- Closes one end of a sliding gobo tray, flush with a round barrel, and stops the tray's travel.
- Datum: centre of the nearest window, x = 0, x outward; y across.
- Tray end: 61.8 mm wide, 4.8 mm thick, rounded to a 36.5 mm radius. A lap 1.7 mm deep in its back starts at x = 26 for |y| up to 19.5, then slants to x = 17.5 at the tray's edges.
- Tapped M2 holes in the lap at x = 31, y = ±9, for countersunk screws 4 mm long.
- Barrel: 38 mm radius, with a slot 5 mm thick. Its stop faces are at x = 17.5, beyond |y| = 31.
- Load: 100 N along the tray, shared by both stop faces.
- Beside the beam of a 100 W lamp; touched by fingers.
- One must come off so that the tray can be drawn out.
- Two per tray: 6,000 a year.

A curved rim, two ears and a thin web make an awkward milling but a simple moulding, and 6,000 a year carries a mould. PPS-GF40 is stiff and takes the heat near the beam.

The rim fills the space between the tray's end and the barrel's surface, so it is only 1.4 mm thick. It ends in two ears that stand out 2.7 mm beyond |y| = 31 and meet the stop faces. Each ear takes 50 N on 2.7 × 4.4 mm, or 4 MPa. The arms behind them bend harder: I estimate 60 MPa against a strength of about 185, to be tested.

A 1.5 mm web lies in the lap and backs the ears. Its 2.4 mm holes are countersunk to 4.5 mm, so the screw heads stay flush. The cap is 4.4 mm high and sits 0.2 mm below both faces of the tray, so it never rubs in the slot.

The mould parts at the flat back, where the gate also is, and the rim has 0.6° of draft.

CAD program (CadQuery, mm):

```python
"""Tray cap. Lies flush with the barrel when its window is centred; its corners are the ears that stop the tray. With one cap unscrewed, the tray draws out."""

import math

import cadquery as cq

GATE_D = 76
SLOT_W = 62
SLOT_T = 5
EAR_X = 17.5
TRAY_PLAY = 0.2
RIM_W = 1.5
CAP_DRAFT = 0.6
RECESS_X = 31
LAP_X, LAP_Y, LAP_T = 26, 19.5, 1.5
CAP_PLAY, CAP_INSET = 0.2, 0.2  # the caps lie below both faces of the tray, clear of the slot
CAP_SCREW_Y = 9
CAP_HOLE = 2.4
CAP_SINK = 4.5
TRAY_W, TRAY_T = SLOT_W - TRAY_PLAY, SLOT_T - TRAY_PLAY
LAP_SLANT = (LAP_X - EAR_X) / (TRAY_W / 2 - LAP_Y)
CAP_SCREWS = [(RECESS_X, CAP_SCREW_Y), (RECESS_X, -CAP_SCREW_Y)]


def lap_outline(x):
    """The lap beyond x; its edge slants to the ears."""
    y = LAP_Y + (x - EAR_X) / LAP_SLANT
    side = [(x, LAP_Y), (EAR_X, y), (EAR_X, GATE_D / 2), (GATE_D, GATE_D / 2)]
    return [(u, -v) for u, v in side] + side[::-1]


cap_t = TRAY_T - 2 * CAP_INSET
draft = cap_t * math.tan(math.radians(CAP_DRAFT))  # how far each side leans in at the top
rim_r = GATE_D / 2
tray_r = GATE_D / 2 - RIM_W + CAP_PLAY / 2
tray_y = (TRAY_W + CAP_PLAY) / 2

tray_end = (
    cq.Workplane("YZ")
    .polyline([(-tray_y, 0), (tray_y, 0), (tray_y + draft, cap_t), (-tray_y - draft, cap_t)])
    .close()
    .extrude(GATE_D)
    .intersect(cq.Workplane(obj=cq.Solid.makeCone(tray_r, tray_r + draft, cap_t)))
)
cap = (
    cq.Workplane("XZ")
    .polyline([(EAR_X, 0), (GATE_D, 0), (GATE_D, cap_t), (EAR_X + draft, cap_t)])
    .close()
    .extrude(GATE_D, both=True)
    .intersect(cq.Workplane(obj=cq.Solid.makeCone(rim_r, rim_r - draft, cap_t)))
    .cut(tray_end)
)

# the web that backs the ears
lap = cq.Workplane("XY").polyline(lap_outline(LAP_X + CAP_PLAY)).close().extrude(LAP_T)
web = cq.Workplane("XY").circle(GATE_D / 2 - RIM_W / 2).extrude(LAP_T).intersect(lap)

underside = cq.Workplane(cq.Plane(origin=(0, 0, 0), xDir=(1, 0, 0), normal=(0, 0, -1)))
result = (
    cap.union(web)
    .copyWorkplane(underside)
    .pushPoints(CAP_SCREWS)
    .cskHole(CAP_HOLE, CAP_SINK, 90)
)
```
